A robot joint's drive board needs a cover that also cools it and steadies a cable passage. Heights run from the joint with the housing.

- Housing: 70 mm outside, 67 mm bore, free for 5.8 mm below the joint, but only 5.55 mm over six screw heads at radius 31.6, from 5°; six radial M2 screws 3.3 mm below it, from 35°.
- Board: 59 mm across, top at 8.7 mm.
- Six transistors in pairs at radius 20, at 220°, 270° and 320°, tops at 9.7 mm. A pad on them works at 1.2 mm thick.
- Motor sockets at radius 26.3, same angles, to 13.5 mm; a sensor plug's wires at 342°, to 17 mm.
- Outside plugs: two XT30 (5.2 × 10.2 mm) at radius 24, 30° and 150°, to 18.2 mm; two JST XH (5.75 × 9.9 mm) at x ±4.4, y 22, to 15.7 mm. Fingers must reach them.
- Bearing 10 × 15 × 4 mm on the axis from 11 mm.
- Central 8 mm passage with a 12 × 2 mm rubber ring at its mouth.
- Height above the joint at most 20 mm; 2,000 a year.

The transistors decide the material: 6061-T6 carries their heat to the outside. The cap is turned from bar, then pocketed on the mill and anodised.

The pocket leaves an arc-shaped boss at 10.9 mm, 1.2 mm above the transistors, so one pad serves all six. Beside it a deeper niche, up to 17.1 mm, clears the motor sockets and sensor wires. The roof there is 1.2 mm thick.

On the outside a well 3 mm deep spans the four plugs, and each has a window with 0.6 mm of room all round. Fingers reach the plugs, yet the sockets don't stand past the end face.

A central hub holds the bearing. Its seat is 0.015 mm under size, because aluminium grows away from a steel ring when warm. The 66.92 mm spigot reaches 5.3 mm into the housing and takes the six screws.

The model, in CadQuery:

```python
"""Rear cap. Its joint with the housing lies at z = 60.2 (CAP_Z): take that off a height here to get the brief's."""

from math import cos, dist, radians, sin
import cadquery as cq

LENGTH = 78.5
CAP_Z = 60.2
CAP_D = 69.7
CAP_SCREW_N = 6
CAP_SCREW_A = 35
CAP_SCREW_Z = 56.9
SEAM, LEAD = 0.15, 0.3  # edge breaks at seams, lead-ins at fits
SPIGOT = 0.08
CAP_GRIP = 0.015
BORE_D = 8
GUARD_D, GUARD_H = 12, 2
TUBE_BEARING = (10, 15, 4)  # 6700
SHOULDER = 0.9  # how far a shoulder covers a bearing's ring
REBATE_D = 67
SKIRT_Z, CAP_BORE, CAP_BOSS_Z, CEILING_Z = 54.9, 62, 71.1, 74.3
CAP_HOLLOW_R, CAP_HOLLOW = 33.3, (61.7, 69.7)
CAP_HUB_D, CAP_POCKET_R, TUBE_BEARING_Z, CAP_WEB_Z = 18, 30.8, 71.2, 75.7
SINK_R, SINK_ARC = (16.4, 23.6), 140  # the boss that cools the transistors
NICHE_ARC, NICHE_A, NICHE_TOP = 130, 280, 77.3  # over the motor's sockets
WELL_R, WELL_ARC, WELL_A, WELL_Z = (10, 32), 120, 90, 75.5  # finger room round the outside plugs
PHASE_ANGLES = (220, 270, 320)
POWER = (5.2, 10.2, 9.5)
POWER_R = 24
POWER_ANGLES = (30, 150)
BUS = (5.75, 9.9, 7)
BUS_AT = (4.4, 22)
WINDOW_GAP, WINDOW_CORNER = 0.6, 1.1


def polar(r, angle):
    return r * cos(radians(angle)), r * sin(radians(angle))


def spaced(count, first=0):
    return [first + 360 * k / count for k in range(count)]


def half_section(*corners):
    """A turned outline through (radius, height) or (radius, height, chamfer)."""
    points = []
    for before, corner, after in zip(corners[-1:] + corners[:-1], corners, corners[1:] + corners[:1]):
        here = corner[:2]
        for other in (before[:2], after[:2]) if len(corner) > 2 else ():
            share = corner[2] / dist(here, other)
            points.append(tuple(p + (q - p) * share for p, q in zip(here, other)))
        if len(corner) == 2:
            points.append(here)
    return cq.Workplane("XZ").polyline(points).close()


def band(radii, arc, middle, bottom, top):
    """An arc-shaped strip with round ends, from one height to another."""
    inner, outer = radii
    r, end_r = (inner + outer) / 2, (outer - inner) / 2
    first, last = middle - arc / 2, middle + arc / 2

    def tip(angle, side):
        x, y = polar(r, angle)
        dx, dy = polar(end_r, angle + side * 90)
        return x + dx, y + dy

    return (
        cq.Workplane("XY", origin=(0, 0, bottom))
        .moveTo(*polar(outer, first))
        .threePointArc(polar(outer, middle), polar(outer, last))
        .threePointArc(tip(last, 1), polar(inner, last))
        .threePointArc(polar(inner, middle), polar(inner, first))
        .threePointArc(tip(first, -1), polar(outer, first))
        .close()
        .extrude(top - bottom)
    )


def window(socket):
    """The opening for a socket, on the cap's axis."""
    return (
        cq.Workplane("XY", origin=(0, 0, CEILING_Z))
        .rect(socket[0] + 2 * WINDOW_GAP, socket[1] + 2 * WINDOW_GAP)
        .extrude(WELL_Z - CEILING_Z)
        .edges("|Z")
        .fillet(WINDOW_CORNER)
    )


CAP_ANGLES = spaced(CAP_SCREW_N, CAP_SCREW_A)


def rear_cap_section():
    """The round blank, before the room for the drive's parts is milled."""
    skirt, seat, top = (REBATE_D - SPIGOT) / 2, (TUBE_BEARING[1] - CAP_GRIP) / 2, TUBE_BEARING_Z + TUBE_BEARING[2]
    return half_section(
        (CAP_BORE / 2, SKIRT_Z, LEAD), (skirt, SKIRT_Z, LEAD), (skirt, CAP_Z), (CAP_D / 2, CAP_Z, SEAM), (CAP_D / 2, LENGTH, LEAD), (GUARD_D / 2, LENGTH, LEAD),
        (GUARD_D / 2, LENGTH - GUARD_H), (BORE_D / 2, LENGTH - GUARD_H), (BORE_D / 2, CAP_WEB_Z), (seat - SHOULDER, CAP_WEB_Z), (seat - SHOULDER, top),
        (seat, top), (seat, CAP_BOSS_Z, LEAD), (CAP_BORE / 2, CAP_BOSS_Z),
        (CAP_BORE / 2, CAP_HOLLOW[1]), (CAP_HOLLOW_R, CAP_HOLLOW[1]), (CAP_HOLLOW_R, CAP_HOLLOW[0]), (CAP_BORE / 2, CAP_HOLLOW[0]))


pocket = (
    cq.Workplane("XY", origin=(0, 0, CAP_BOSS_Z))
    .circle(CAP_POCKET_R)
    .circle(CAP_HUB_D / 2)
    .extrude(CEILING_Z - CAP_BOSS_Z)
    .cut(band(SINK_R, SINK_ARC, PHASE_ANGLES[1], CAP_BOSS_Z, CEILING_Z))
)

part = (
    rear_cap_section()
    .revolve(360, (0, 0, 0), (0, 1, 0))
    .cut(pocket)
    .cut(band((SINK_R[1], CAP_POCKET_R), NICHE_ARC, NICHE_A, CEILING_Z, NICHE_TOP))
    .cut(band(WELL_R, WELL_ARC, WELL_A, WELL_Z, LENGTH))
)

for angle in POWER_ANGLES:
    part = part.cut(window(POWER).translate((POWER_R, 0, 0)).rotate((0, 0, 0), (0, 0, 1), angle))
for side in (1, -1):
    part = part.cut(window(BUS).translate((side * BUS_AT[0], BUS_AT[1], 0)))

screw_hole = cq.Workplane("YZ", origin=(REBATE_D / 2, 0, CAP_SCREW_Z)).circle(2 / 2).extrude(-3)
for angle in CAP_ANGLES:
    part = part.cut(screw_hole.rotate((0, 0, 0), (0, 0, 1), angle))

result = part
```
